A holder for a welding wire spool stands near the corner of a robot's carriage. This is the piece by which it stands on the deck.

Origin: centre of the four deck threads, on the deck; x toward the deck's end, y toward the track's middle.

- Deck: M8 threads at x = ±25, y = ±80; its edges lie at x = 82 and y = −221. The flange of a sheet skirt, 1.9 thick, lies on the deck from the latter edge to y = −197.
- Two screw heads, 16 mm wide and 10 mm high, stand on the deck at (−37, −130) and (23, −130) and must stay reachable.
- On the part stands an upright plate, x = 38 to 47.5, y = −190 to 63.5, welded along its foot.
- Two bracing plates, 6.35 thick, are welded on at y = ±51.5, from x = −48 to 38.
- The full spool, 16 kg, hangs at x = 113.
- Welding shop, indoors; 60 a year.

The upright is much longer than the screw pattern, and two deck screws lie beside it. So the foot is an L: a main field of 110 × 190 mm round the four screws, and a toe 22 mm wide that runs on under the upright to y = −196, 1 mm short of the skirt's flange.

The toe begins at x = 33. The nearer screw head ends at x = 31, so a socket key still gets in from above, with 2 mm to spare.

Load is small. The spool hangs 58 mm outside the foot's edge at x = 55 and tips with 157 N × 0.058 m = 9 N m. The rear screws, 80 mm from that edge, hold this with about 115 N between them. I take 6.35 mm mild steel, the thickness of the braces, for even welds and little distortion.

It is cut by laser with its four 9 mm holes and 8 mm corner radii, then tumbled.

The model, in CadQuery:

```python
"""Spool foot. Its toe runs out under the upright's wing, beside the deck's screws."""

import cadquery as cq

HEAVY_WALL = 6.35
CLEAR = {8: 9}
SPOOL = dict(foot=(110, 190), bolts=(50, 160), upright=38, wing=(190, 230))

x, y = SPOOL["foot"][0] / 2, SPOOL["foot"][1] / 2
toe, tip = SPOOL["upright"] - 5, -SPOOL["wing"][0] - 6

result = (
    cq.Workplane("XY")
    .polyline([(-x, -y), (toe, -y), (toe, tip), (x, tip), (x, y), (-x, y)])
    .close()
    .extrude(HEAVY_WALL)
    .edges("|Z")
    .fillet(8)
    .faces(">Z")
    .workplane(origin=(0, 0, HEAVY_WALL))
    .rect(*SPOOL["bolts"], forConstruction=True)
    .vertices()
    .hole(CLEAR[8])
)
```
